Design the fixed axle for the front idler of a tracked robot. Datum: the inner side plate's wheel-side face, z outboard.

Two plates, each 3.04 mm thick, stand 79 mm apart, with 12.5 mm slots in which the axle slides for track tension. The idler runs on two 12 mm bore bearings, at z 7.5 to 17.5 and 61.5 to 71.5. Only their inner rings, 18.4 mm across, may be touched. A loose spacer, 17 mm across and 44 mm long, stands between the inner rings, and a loose sleeve fills the space from the outer bearing to the outer plate.

Outside each plate comes a 12 mm thick collar, on which a tension screw pushes, its axis 11.1 mm from the plate, and then an M12 nut 12 mm high. The axle must stand square on the inner plate before the outer one is fitted. At worst the wheel pushes back with 1.3 kN, held at the collars, and up with 1.24 kN, held by the plates. Mud and water. 1,200 a year.

Each end carries 650 N along, with a lever of 26.6 mm from screw to bearing, and 620 N up, with 14 mm from plate to bearing. Together that is 19.4 N m, or 114 MPa in a 12 mm round. The outer thread runs in to 3 mm short of the outer plate's wheel-side face, and there 11.5 N m on its 9.85 mm root makes 122 MPa. C45 takes this easily, so the bearings' bore can set the diameter.

To stand square on one plate, the axle needs a shoulder. I turn it from 22.2 mm hexagon bar and leave 5.5 mm of the hexagon standing. That bridges the 12.5 mm slot with almost 5 mm on each side, and a spanner can hold it while the inner nut is tightened. A 17 mm nose, 2 mm long, then meets the bearing's inner ring alone.

The shaft is 11.98 mm so that bearings slide on, with M12 threads at both ends. It reaches 28 mm past the outer face of the span, for 27 mm of plate, collar and nut, and 35 mm on the inner side. It is black zinc plated.

The part in OpenSCAD (millimetres):

```openscad
// Idler axle.

$fn = 96;

LEAD_IN = 0.5;
EASY = 0.02;
WHEEL_HALF = 32;
SPAN = 79;  // between the two plates of a track
AXLE_D = 12;
AXLE_END_CHAMFER = 1.2;
SPACER_D = 17;
SLEEVE_NOSE = 2;
SLEEVE_L = SPAN / 2 - WHEEL_HALF;
AXLE_AF = 22.225;  // 7/8 inch hexagon: the shoulder that stands an axle square on the inner plate
IDLER_ENDS = [35, 28];

// A round bar from z = 0, with a chamfer at its bottom and top ends.
module bar(d, l, bottom = 0, top = 0) {
    r = d / 2;
    rotate_extrude()
        polygon(concat(
            [[0, 0]],
            bottom > 0 ? [[r - bottom, 0], [r, bottom]] : [[r, 0]],
            top > 0 ? [[r, l - top], [r - top, l]] : [[r, l]],
            [[0, l]]
        ));
}

// M12 at both ends, the span from z = 0. The inner nut draws its hexagon against the plate; the outer one clamps the bearings against its nose.
module axle(inboard, outboard) {
    union() {
        translate([0, 0, -inboard])
            bar(AXLE_D - EASY, inboard + SPAN + outboard, AXLE_END_CHAMFER, AXLE_END_CHAMFER);
        cylinder(r = AXLE_AF / 2 / cos(30), h = SLEEVE_L - SLEEVE_NOSE, $fn = 6);
        bar(SPACER_D, SLEEVE_L, top = LEAD_IN);
    }
}

axle(IDLER_ENDS[0], IDLER_ENDS[1]);
```
